Tool builders pick up compressed air and signals on a robot's forearm at two bulkhead fittings, which need something to hold them. Each has an M16 × 1.5 shank 16 mm long, a 19 mm hexagon and a nut of the same size; hoses and cables arrive from behind, and the outlets should face forward, along the arm. The bracket stands on a flat side face with two M5 threads 30 mm apart, square to the arm, and must stand a tug of 100 N on a plug, in a dusty hall. We build 600 a year.

A strip with one right-angle bend turns the side face into a wall across the arm. I laser-cut it from 3 mm DC01, bend it, tumble off the edges and powder coat it. No tooling is needed for 600.

It is 60 mm wide. Two 16.2 mm holes sit 30 mm apart, so the nuts, 22 mm over their corners, leave 8 mm between them. They lie 30 mm above the mounting face, which lifts the nuts clear of it and keeps the holes' edges about 16 mm from the bend, where they would otherwise be pulled out of round. Some 6 mm of metal remains above them.

The foot has two 5.5 mm holes, 26 mm in front of the wall, where a key can still get at the screws. A tug of 100 N at the outlets gives about 30 MPa at the bend. The 3 mm wall also leaves most of the 16 mm shank for nut and hose.

CAD program (build123d, mm):

```python
"""Service bracket."""

import math
from typing import NamedTuple
from build123d import *

X = Vector(1, 0, 0)
Z = Vector(0, 0, 1)
DRILL_POINT = 0.6  # of 118 degrees: its length beside its radius
PORT, SMALL_PORT = 13.157, 9.728  # pipe threads Rp1/4 and Rp1/8, ISO 7-1
PITCH = {3: 0.5, 4: 0.7, 5: 0.8, 6: 1, 8: 1.25, 10: 1.5, 12: 1.75, 16: 2, PORT: 1.337, SMALL_PORT: 0.907}
TAP_DRILL = {3: 2.5, 4: 3.3, 5: 4.2, 6: 5, 8: 6.8, 10: 8.5, 12: 10.2, 16: 14, PORT: 11.8, SMALL_PORT: 8.8}
CLEARANCE = {3: 3.4, 4: 4.5, 5: 5.5, 6: 6.6, 8: 9, 10: 11, 12: 13.5, 16: 17.5}


class Holes(NamedTuple):
    """Like holes: their mouths, the way in, diameter and depth (of the thread, if tapped), a counterbore's diameter and depth, and the middle of the pilot that they clock."""
    spots: tuple
    along: Vector
    d: float
    depth: float
    tapped: bool = False
    through: bool = False
    seat: tuple = None
    pilot: Vector = None


def spot(axis, u, v, level):
    """A point from its two coordinates across an axis and its level along it."""
    return Vector({"X": (level, u, v), "Y": (u, level, v), "Z": (u, v, level)}[axis])


def spots(axis, level, points):
    return tuple(spot(axis, u, v, level) for u, v in points)


def polar(radius, angle, centre=(0, 0)):
    return centre[0] + radius * math.cos(math.radians(angle)), centre[1] + radius * math.sin(math.radians(angle))


def grid(us, vs):
    return [(u, v) for u in us for v in vs]


CLAMP_PITCH, CLAMP_SIZE = 52, (30, 71, 58)  # DIN 3015-1, size 5
SERVICE_PITCH = 30
OUTLET_ON_LEG = 24
BULKHEAD_HOLE = 16.2


def plane(axis, level):
    """The sketch plane across an axis; its two coordinates are those of spot()."""
    return {"X": Plane.YZ.offset(level), "Y": Plane.XZ.offset(-level), "Z": Plane.XY.offset(level)}[axis]


def facing(origin, z_dir, x_dir=None, spin=0):
    return Plane(origin=origin, x_dir=x_dir, z_dir=z_dir).location * Rot(0, 0, spin)


def outline(corners):
    """A sketch through corners (u, v), or (u, v, radius) where one is rounded."""
    points = [Vector(c[:2]) for c in corners]
    bends = []
    for before, corner, after, given in zip(points[-1:] + points, points, points[1:] + points, corners):
        if len(given) == 2:
            bends.append([corner])
            continue
        back, on = (before - corner).normalized(), (after - corner).normalized()
        half = math.acos(back.dot(on)) / 2
        run, rise = given[2] / math.tan(half), given[2] / math.sin(half) - given[2]
        bends.append([corner + back * run, corner + (back + on).normalized() * rise, corner + on * run])
    return joined(bends)


def joined(bends):
    """A sketch of corners and three-point arcs, with straight lines from each to the next."""
    edges = []
    for bend, following in zip(bends, bends[1:] + bends):
        if len(bend) == 3:
            edges.append(Edge.make_three_point_arc(*bend))
        if (bend[-1] - following[0]).length > 1e-6:
            edges.append(Edge.make_line(bend[-1], following[0]))
    face = Face(Wire(edges))
    return face if face.normal_at().Z > 0 else -face


def slab(axis, sketch, start, end, draft=0, edge=0, mode=Mode.ADD):
    """Extrudes a sketch along an axis; it narrows by the draft, and the rim of its far end is rounded by edge."""
    way = spot(axis, 0, 0, math.copysign(1, end - start))
    face = plane(axis, start) * sketch
    with BuildPart() as part:
        extrude(face if face.normal_at().dot(way) > 0 else -face, amount=abs(end - start), taper=draft)
        if edge:
            fillet(part.faces().sort_by(Axis((0, 0, 0), way))[-1].edges(), edge)
    return merged(part.part, mode)


def turn(axis, profile, centre=(0, 0), mode=Mode.ADD):
    """Revolves a profile of (radius, level) corners about an axis through centre."""
    with BuildPart() as part:
        revolve(Plane.XZ * outline(profile), Axis.Z)
    return merged(facing(spot(axis, *centre, 0), spot(axis, 0, 0, 1), spot(axis, *polar(1, 101), 0)) * part.part, mode)


def merged(solid, mode):
    if mode != Mode.PRIVATE:
        add(solid, mode=mode)
    return solid


def drill_depth(holes):
    """How deep the drill's full diameter goes."""
    return holes.depth + 3 * PITCH[holes.d] if holes.tapped and not holes.through else holes.depth


def drill(*patterns):
    """Cuts patterns of holes; blind ones end in the drill's point."""
    tools = []
    for holes in patterns:
        r, core = holes.d / 2, (TAP_DRILL[holes.d] if holes.tapped else holes.d) / 2
        mouth = [(holes.seat[0] / 2, -1), (holes.seat[0] / 2, holes.seat[1]), (r, holes.seat[1])] if holes.seat else [(r, -1)]
        deep = drill_depth(holes)
        foot = [(0, deep)] if holes.through else [(core, holes.depth), (core, deep)] * holes.tapped + [(0, deep + DRILL_POINT * core)]
        tool = turn("Z", [(0, -1), *mouth, (r, holes.depth), *foot], mode=Mode.PRIVATE)
        tools += [facing(at, holes.along) * tool for at in holes.spots]
    add(tools, mode=Mode.SUBTRACT)


class Bracket(NamedTuple):
    """A strip with one bend: its foot lies on z = 0 with two holes on x = 0, and its leg rises toward +x."""
    width: float
    thick: float
    radius: float
    heel: float
    foot: float
    angle: float
    leg: float
    pitch: float
    screw: int

    def on_leg(self, along):
        """A frame on the leg's upper side."""
        return Pos(self.foot, 0, self.thick + self.radius) * Rot(0, -self.angle, 0) * Pos(along, 0, -self.radius)

    def clamp_seat(self):
        return self.on_leg(self.leg - CLAMP_SIZE[0] / 2 - 2)

    def clamp_taps(self):
        seat = self.clamp_seat()
        return Holes(tuple((seat * Pos(0, y)).position for y in (-CLAMP_PITCH / 2, CLAMP_PITCH / 2)), -seat.z_axis.direction, 6, self.thick, True, True)


SERVICE_BRACKET = Bracket(width=60, thick=3, radius=3, heel=10, foot=23, angle=90, leg=38, pitch=SERVICE_PITCH, screw=5)
SERVICE_ON_BRACKET = SERVICE_BRACKET.on_leg(OUTLET_ON_LEG)


def bent_strip(strip):
    centre, outer = (strip.foot, strip.thick + strip.radius), strip.thick + strip.radius
    arc = lambda r: [Vector(polar(r, -90 + strip.angle * k / 2, centre)) for k in range(3)]
    rise = Vector(polar(strip.leg, strip.angle))
    side = joined([[Vector(-strip.heel, 0)], arc(outer), [arc(outer)[2] + rise], [arc(strip.radius)[2] + rise], arc(strip.radius)[::-1], [Vector(-strip.heel, strip.thick)]])
    slab("Y", side, -strip.width / 2, strip.width / 2)
    drill(Holes(spots("Z", 0, grid([0], (-strip.pitch / 2, strip.pitch / 2))), Z, CLEARANCE[strip.screw], strip.thick, through=True))


mouths = tuple((SERVICE_ON_BRACKET * Pos(0, y)).position for y in (-SERVICE_PITCH / 2, SERVICE_PITCH / 2))
with BuildPart() as bracket:
    bent_strip(SERVICE_BRACKET)
    drill(Holes(mouths, X, BULKHEAD_HOLE, SERVICE_BRACKET.thick, through=True))

result = bracket.part
```
